Four of these in each product, 1,200 a year, stand on edge in a row as the body of a wooden whale, and come off to lie under cups with feet up to 75 mm across and 70 °C, some of them steel. The row starts at the 100 mm square end of a box and ends at a plate of the same size; centred on each face is a 68 mm square of four N45 disc magnets, 12 x 4 mm, all with north toward the tail and 2 mm under the surface, and any coaster must fit in any place in the row. When the whale is lifted by its tail, the last joint carries 7.6 N; a hand should be able to take a coaster off with 15 N. Each may be up to 15 mm thick and gets wet from spills.

A plate that fits anywhere in the row, on any edge, must be 100 mm square and carry the same square of four magnets. In the corners they begin 42 mm from the centre, clear of a centred 75 mm steel foot.

The thickness adds up to 9 mm: a 2 mm plug, a 4 mm magnet and 3 mm of unbroken rosewood on top. The pockets, 12.2 mm across and 6 mm deep, are bored from the underside, and the glued plugs keep spills off the magnets. A 4 mm dimple marks that side, which faces the head; turned over, a coaster is repelled.

Carrying 7.6 N at a friction of 0.3 takes 25 N of pull. I estimate 31 N, to be tested. Sliding one off then takes 19 N or more, so the 15 N is missed in favour of a safe lift.

Outline, pockets and dimple are routed, and the edges are eased by 0.5 mm.

The part in OpenSCAD (millimetres):

```openscad
// Coaster.

$fn = 96;

SIZE = 100; // height and width of the whale, side of a coaster
EASE = 0.5; // chamfer on the edges that a hand meets
CORNER_R = 1; // a coaster's four corners
COASTER_T = 9;
MARK_D = 4; // a dimple in a coaster's underside, the face that goes toward the head
MAGNET_D = 12;
MAGNET_T = 4;
MAGNET_PITCH = 68; // in the corners, outside a cup's foot of 84
POCKET_D = MAGNET_D + 0.2; // room for epoxy
PLUG_T = 2; // leaves 3 mm of wood between a magnet and a coaster's top
POCKET_DEPTH = MAGNET_T + PLUG_T;
PLATE_POCKETS = [for (p = [[-1, -1], [1, -1], [1, 1], [-1, 1]]) p * MAGNET_PITCH / 2];
eps = 0.01;

module pockets() {
    for (p = PLATE_POCKETS)
        translate([p[0], p[1], -eps])
            cylinder(d = POCKET_D, h = POCKET_DEPTH + eps);
}

module mark() {
    translate([0, 0, -eps])
        cylinder(r1 = MARK_D / 2 + eps, r2 = 0, h = MARK_D / 2 + eps);
}

module blank() {
    c = SIZE / 2 - CORNER_R;
    hull()
        for (x = [-c, c], y = [-c, c])
            translate([x, y, 0]) {
                cylinder(r = CORNER_R - EASE, h = COASTER_T);
                translate([0, 0, EASE])
                    cylinder(r = CORNER_R, h = COASTER_T - 2 * EASE);
            }
}

module coaster() {
    difference() {
        blank();
        pockets();
        mark();
    }
}

coaster();
```
